A pointer on a band saw shows how far the tension spring is squeezed. This scale behind it tells the user where to stop for each blade width. Positions are from the pointer's pivot, seen from the front.

- The pointer reaches 83 mm to the left. A pin 42 mm to the right of the pivot drives its other end.
- For blades 3.2, 6, 10, 15.6 and 19 mm wide the pin stands 15.7, 18, 21.3, 26 and 28.8 mm above the pivot. Each needs a mark.
- The scale lies on a flat, painted steel bracket. Its free face runs from 126 to 10 mm left, and from 12 mm above to 68 mm below.
- The pointer swings 4.4 mm in front of that face.
- It is read through a window and carries no load.
- Sawdust and wiping must not remove the marks.
- Annual quantity: 1,500.

Marks that survive dust and wiping should be cut into the metal, not printed on it. The plate is 1 mm aluminium, which needs no paint. The laser that cuts its outline also engraves the ticks, 0.6 mm wide and 0.3 mm deep, so marks and edges come from one setting.

The pin rises on the right, so the pointer's tip sinks on the left. Each tick lies on a line through the pivot, at the angle whose tangent is pin height over 42 mm. This gives 20.5, 23.2, 26.9, 31.8 and 34.5 degrees below level. The closest two are still 3.9 mm apart at the tip.

The ticks run from 68 to 86 mm radius. The 83 mm pointer overlaps them, and a short end shows beyond its tip for lining up.

Five bare ticks look alike, and nothing says which blade each is for. A narrow blade tightened to a wide one's mark can break. So the laser also engraves the figures 3.2, 6, 10, 15.6 and 19, as deep as the ticks and in lines 0.4 mm wide. Each number is 2.5 mm high and level, and ends 2 mm beyond its tick's outer end, where the pointer doesn't cover it. There the closest two lines of figures stand 3.5 mm apart, which leaves 1 mm between them.

The plate measures 90 x 67 mm, lies within the bracket's flat face and is glued there. At 1 mm thick it stays 3.4 mm behind the pointer.

The part in build123d (millimetres):

```python
"""Tension scale. From the pointer's pivot."""

from math import atan2, cos, degrees, radians, sin, tan
from build123d import *

CUT = Mode.SUBTRACT
MARK_W, MARK_DEEP = 0.6, 0.3  # ticks that the laser engraves
WAY_IN = 32
WAY_W = 20
WHEEL_X = 25
BLADE_W = 15.6
SLIDE_Z = 1560
SPRING_FITTED = 65
SPRING_FREE = 78
BLOCK_H = 16
BLOCK_Z = SLIDE_Z - SPRING_FITTED - BLOCK_H
POINTER_X = WHEEL_X - WAY_IN - WAY_W / 2
POINTER_Z = 1461
SCALE_T = 1
SCALE_RADII = (68, 86)
SCALE_BLADES = (3.2, 6, 10, BLADE_W, 19)
FIGURE_R, FIGURE_W, FIGURE_H, FIGURE_LINE, FIGURE_GAP = 88, 1.6, 2.5, 0.4, 0.5  # the blade widths, engraved beyond their ticks
STROKES = {"0": "01 45 04 15", "1": "15", "2": "01 23 45 02 35", "3": "01 23 45 15", "5": "01 23 45 13 24",
           "6": "01 23 45 04 13", "9": "01 23 45 15 24", ".": "00"}  # between a figure's corners: 0 and 1 low, 2 and 3 middle, 4 and 5 top


def polar(r, angle, centre=(0, 0)):
    return (centre[0] + r * cos(radians(angle)), centre[1] + r * sin(radians(angle)))


def rect(u0, u1, v0, v1, r=0):
    return [(u0, v0, r), (u1, v0, r), (u1, v1, r), (u0, v1, r)]


def across(axis, a, b):
    """Sketch plane of a feature from a to b along an axis: x takes (y, z), y takes (x, z), z takes (x, y)."""
    if isinstance(axis, Plane):
        return axis.offset(a)
    return {"x": Plane.YZ.offset(a), "y": Plane.XZ.offset(-b), "z": Plane.XY.offset(a)}[axis]


def outline(plane, corners):
    """A closed sketch through corners (u, v) or (u, v, radius)."""
    points, ends = [Vector(c[0], c[1]) for c in corners], []
    with BuildSketch(plane, mode=Mode.PRIVATE) as sketch:
        with BuildLine():
            for k, (corner, p) in enumerate(zip(corners, points)):
                r = corner[2] if len(corner) > 2 else 0
                back, on = (points[k - 1] - p).normalized(), (points[(k + 1) % len(points)] - p).normalized()
                half = radians(back.get_angle(on)) / 2
                ends.append((p + back * (r / tan(half)), p + on * (r / tan(half))))
                if r:
                    ThreePointArc(ends[k][0], p + (back + on).normalized() * (r / sin(half) - r), ends[k][1])
            for k in range(len(ends)):
                if (ends[k - 1][1] - ends[k][0]).length > 1e-6:
                    Line(ends[k - 1][1], ends[k][0])
        make_face()
    return sketch.sketch


def prism(axis, corners, a, b, mode=Mode.ADD):
    plane = across(axis, a, b)
    extrude(outline(plane, corners), b - a, dir=plane.z_dir, mode=mode)


def slotted(axis, p, q, w, a=0, b=0):
    with BuildSketch(across(axis, a, b)) as sketch:
        SlotCenterPoint(((p[0] + q[0]) / 2, (p[1] + q[1]) / 2), q, w)
    return sketch.sketch


def slot(axis, p, q, w, a, b):
    extrude(slotted(axis, p, q, w, a, b), b - a, mode=CUT)


def scale_plate():
    with BuildPart(mode=Mode.PRIVATE) as p:
        prism("z", rect(-112, -22, -56, 11, 2), 0, SCALE_T)
    return p.part


def scale_ticks():
    """A tick for each blade width; the spring's squeeze goes with the width."""
    rises = (BLOCK_Z + BLOCK_H / 2 - POINTER_Z + (SPRING_FREE - SPRING_FITTED) * (w / BLADE_W - 1) for w in SCALE_BLADES)
    return [[polar(-r, degrees(atan2(rise, WHEEL_X - POINTER_X))) for r in SCALE_RADII] for rise in rises]


def figures(number, x, y):
    """Outlines of the strokes of a number that ends at x and has its middle at y."""
    strokes, low = [], y - FIGURE_H / 2
    wide, high = FIGURE_W - FIGURE_LINE, (FIGURE_H - FIGURE_LINE) / 2
    for figure in reversed(number):
        x -= FIGURE_LINE if figure == "." else FIGURE_W
        for start, end in STROKES[figure].split():
            (v0, u0), (v1, u1) = divmod(int(start), 2), divmod(int(end), 2)
            strokes.append(rect(x + u0 * wide, x + u1 * wide + FIGURE_LINE, low + v0 * high, low + v1 * high + FIGURE_LINE))
        x -= FIGURE_GAP
    return strokes


with BuildPart() as p:
    add(scale_plate())
    for w, ends in zip(SCALE_BLADES, scale_ticks()):
        slot("z", *ends, MARK_W, SCALE_T - MARK_DEEP, SCALE_T)
        for stroke in figures(f"{w:g}", *(v * FIGURE_R / SCALE_RADII[1] for v in ends[1])):
            prism("z", stroke, SCALE_T - MARK_DEEP, SCALE_T, CUT)

result = p.part
```
